Design the inner frame of a bench-top control box. All wiring is done on it while the cover lies in front, still connected. 60 a year.

Datum: the box's front left bottom corner; x right, y back, z up.
- Cover: side walls with inner faces at x = 1.2 and 218.8, front wall to y = 1.2, roof underside about z = 185.7 at the back. It is held by M4 screws from both sides at y = 25 and 120, z = 14. The back, at y = 170, is yours.
- On the floor: power supply, M3 at (162 ± 37, 45 ± 31); circuit board, M3 at (59 ± 46, 54 ± 26); equipment rail, M4 at x = 34 and 190, y = 127; earth stud M4 at (205, 105).
- Through the back (x, z): M25 gland (24, 95), M12 glands (204, 40) and (204, 75), M16 socket (24, 145).
- A hatch with M4 screws at (118 ± 69, 110 ± 40) must give a hand access to the rail's terminals.

The contents weigh about 1.2 kg, at mains voltage.

Wiring wants an open frame, so I use only a floor, a full back wall with two small tabs, and two low side flanges. Front and sides stay free for the hands. It is one sheet of 1.2 mm DC01, laser-cut and folded up from the floor. Steel takes pressed-in nuts and earths well, and no tooling is needed.

The frame is 216.5 mm wide, which leaves the cover 0.55 mm on each side in bare steel. The coats on frame and cover, about 0.08 mm each, take that down to 0.39 mm. Folding holds only about 0.2 mm, so a frame 217.1 mm wide, with 0.09 mm left after coating, could jam in the cover.

The back wall is 185 mm high. Its bottom bend alone is too weak to hold it: a 50 N tug on the cable at the M16 socket would lean its top out by about 11 mm and open the box above live parts. So each side edge of the wall has a tab 20 mm high, folded forward, with a pressed-in M4 nut at y = 155, z = 130, and is screwed to the cover there. The tug now pulls only 15 mm above the screws. With the hatch screwed on, two movements remain:
- Lean of the top, 55 mm above the screws, with the full width bending (30.4 mm⁴): 55 × 50 × 15 × 130 / (4 × 210 000 × 30.4) = 0.2 mm, and under 0.1 mm from the bend above the screws.
- Bow between the screws, 216 mm apart, with the socket 22 mm from the left one and a strip 110 mm high bending (15.8 mm⁴): 50 × 22 × (3 × 216² − 4 × 22²) / (48 × 210 000 × 15.8) = 1.0 mm.

Together that is about 1.2 mm, too little to let a finger in.

I ask the cover's designer for a 5.5 mm hole in each side wall at y = 155, z = 130. The cover also has a cable gland in its left wall at y = 145, and coming straight down its nut would strike the left tab. So the cover is lowered 15 mm in front of its place and then pushed back.

The flanges rise to 22 mm, just enough for the cover's screws. They stop 1 mm short of the back bend, so the folds do not collide.

All M4 threads for cover and hatch are pressed-in nuts in 5.4 mm holes, because 1.2 mm sheet is too thin to tap. The hatch opening is 122 × 112 mm with 5 mm corners, wide enough for a hand. Every other hole is cut in the same flat blank. Powder coat finishes it. The coat insulates, so a 12 mm circle round the earth stud's hole is masked on the inside and stays bare.

The part in FreeCAD (millimetres):

```python
"""Box chassis."""

import FreeCAD as App
import Part
from FreeCAD import Vector
from math import cos, radians, sin

CLEAR = {3: 3.4, 4: 4.5, 5: 5.5, 6: 6.6, 8: 9, 10: 11, 12: 13.5}  # ISO 273, medium
DIN_LONG = 170
DIN_HOLE_IN = 7
BOX_W = 220
BOX_D = 170
BOX_BACK = 187
BOX_T = 1.2
BOX_R = 1.5
BOX_GAP = 0.5
SIDE_GAP = 0.55  # to the cover on each side, in bare steel; the two coats take 0.16 of it
SHELL_SCREW_YS = (25, 120)
SHELL_SCREW_Z = 14
FLANGE_H = 22
TAB_SCREW, TAB_H, TAB_FRONT = (155, 130), 20, 147  # tabs that tie the back wall to the cover; screw at (y, z)
CLINCH_HOLE = 5.4
GLAND_HOLE = 12.5
LOOM_GLAND = (24, 95)
BACK_GLANDS = [(204, 40), (204, 75)]
LOOM_HOLE = 25.5
HOST_AT = (24, 145)
HOST_HOLE = 16.2
HATCH_CUT = (122, 112)
HATCH_CORNER = 5
HATCH_AT = (118, 110)
HATCH_SCREWS = [(x, y) for x in (-69, 69) for y in (-40, 40)]
SUPPLY_AT = (162, 45)
SUPPLY_SCREWS = [(x, y) for x in (-37, 37) for y in (-31, 31)]
BOARD_AT = (59, 54)
BOARD_SCREWS = [(x, y) for x in (-46, 46) for y in (-26, 26)]
BOX_RAIL_AT, EARTH_AT = (112, 127), (205, 105)
UP = Vector(0, 0, 1)
RIGHT = Vector(1, 0, 0)
FRONT = Vector(0, -1, 0)
BACK = Vector(0, 1, 0)
YZ = App.Rotation(Vector(1, 1, 1), 120)
XZ = App.Rotation(Vector(1, 0, 0), 90)


def polar(r, angle, centre=(0, 0)):
    return Vector(centre[0] + r * cos(radians(angle)), centre[1] + r * sin(radians(angle)), 0)


def on(z, points):
    return [(x, y, z) for x, y in points]


def flat(place, points):
    """Where points of a placed piece fall in plan."""
    return [(place[0] + x, place[1] + y) for x, y in points]


def bore(d, depth, way, points):
    return [Part.makeCylinder(d / 2, depth, Vector(*p), way) for p in points]


def block(xs, ys, zs):
    return Part.makeBox(*[max(v) - min(v) for v in (xs, ys, zs)], Vector(min(xs), min(ys), min(zs)))


def both(size):
    return -size / 2, size / 2


def arc(r, start, end, centre=(0, 0)):
    return Part.Arc(*[polar(r, a, centre) for a in (start, (start + end) / 2, end)]).toShape()


def sector(inner, outer, start, end, centre=(0, 0)):
    """A piece of a ring, from the larger angle to the smaller."""
    return Part.Face(Part.Wire([
        arc(outer, end, start, centre),
        Part.makeLine(polar(outer, start, centre), polar(inner, start, centre)),
        arc(inner, start, end, centre),
        Part.makeLine(polar(inner, end, centre), polar(outer, end, centre)),
    ]))


def rail_holes(length):
    return [(x, 0) for x in both(length - 2 * DIN_HOLE_IN)]


FOLD = BOX_T + BOX_R
CHASSIS_X, CHASSIS_FRONT = (BOX_T + SIDE_GAP, BOX_W - BOX_T - SIDE_GAP), BOX_T + 2 * BOX_GAP
CHASSIS_BACK, FLANGE_SHORT = BOX_BACK - 2, 1

xs, ys = (CHASSIS_X[0] + FOLD, CHASSIS_X[1] - FOLD), (CHASSIS_FRONT, BOX_D - FOLD)
floor = block(xs, ys, (0, BOX_T))
bend = sector(BOX_R, FOLD, 0, -90, (ys[1], FOLD))
bend.Placement = App.Placement(Vector(xs[0], 0, 0), YZ)
pieces = [bend.extrude(RIGHT * (xs[1] - xs[0])), block(xs, (BOX_D - BOX_T, BOX_D), (FOLD, CHASSIS_BACK))]
for x, wall_x, angles in ((xs[0], CHASSIS_X[0], (270, 180)), (xs[1], CHASSIS_X[1] - BOX_T, (0, -90))):
    bend = sector(BOX_R, FOLD, *angles, (x, FOLD))
    bend.Placement = App.Placement(Vector(0, ys[0], 0), XZ)
    pieces.append(bend.extrude(BACK * (ys[1] - ys[0] - FLANGE_SHORT)))
    pieces.append(block((wall_x, wall_x + BOX_T), (ys[0], ys[1] - FLANGE_SHORT), (FOLD, FLANGE_H)))
tab_zs = [TAB_SCREW[1] + z for z in both(TAB_H)]
for x, wall_x, angles in ((xs[0], CHASSIS_X[0], (180, 90)), (xs[1], CHASSIS_X[1] - BOX_T, (90, 0))):  # tabs, folded forward
    bend = sector(BOX_R, FOLD, *angles, (x, ys[1]))
    bend.translate(UP * tab_zs[0])
    pieces.append(bend.extrude(UP * TAB_H))
    pieces.append(block((wall_x, wall_x + BOX_T), (TAB_FRONT, ys[1]), tab_zs))
chassis = floor.multiFuse(pieces).removeSplitter()

cuts = bore(CLINCH_HOLE, BOX_W, RIGHT, [(0, y, SHELL_SCREW_Z) for y in SHELL_SCREW_YS] + [(0, *TAB_SCREW)])
cuts += bore(CLEAR[3], BOX_T, UP, on(0, flat(SUPPLY_AT, SUPPLY_SCREWS) + flat(BOARD_AT, BOARD_SCREWS)))
cuts += bore(CLEAR[4], BOX_T, UP, on(0, flat(BOX_RAIL_AT, rail_holes(DIN_LONG)) + [EARTH_AT]))
cuts += bore(LOOM_HOLE, BOX_T, FRONT, [(LOOM_GLAND[0], BOX_D, LOOM_GLAND[1])])
cuts += bore(GLAND_HOLE, BOX_T, FRONT, [(x, BOX_D, z) for x, z in BACK_GLANDS])
cuts += bore(HOST_HOLE, BOX_T, FRONT, [(HOST_AT[0], BOX_D, HOST_AT[1])])
cuts += bore(CLINCH_HOLE, BOX_T, FRONT, [(x, BOX_D, z) for x, z in flat(HATCH_AT, HATCH_SCREWS)])
hatch = block([HATCH_AT[0] + x for x in both(HATCH_CUT[0])], (BOX_D - BOX_T, BOX_D),
              [HATCH_AT[1] + z for z in both(HATCH_CUT[1])])
cuts.append(hatch.makeFillet(HATCH_CORNER, [e for e in hatch.Edges if abs(e.Length - BOX_T) < 1e-6]))

result = chassis.cut(cuts).removeSplitter()
Part.show(result)
```
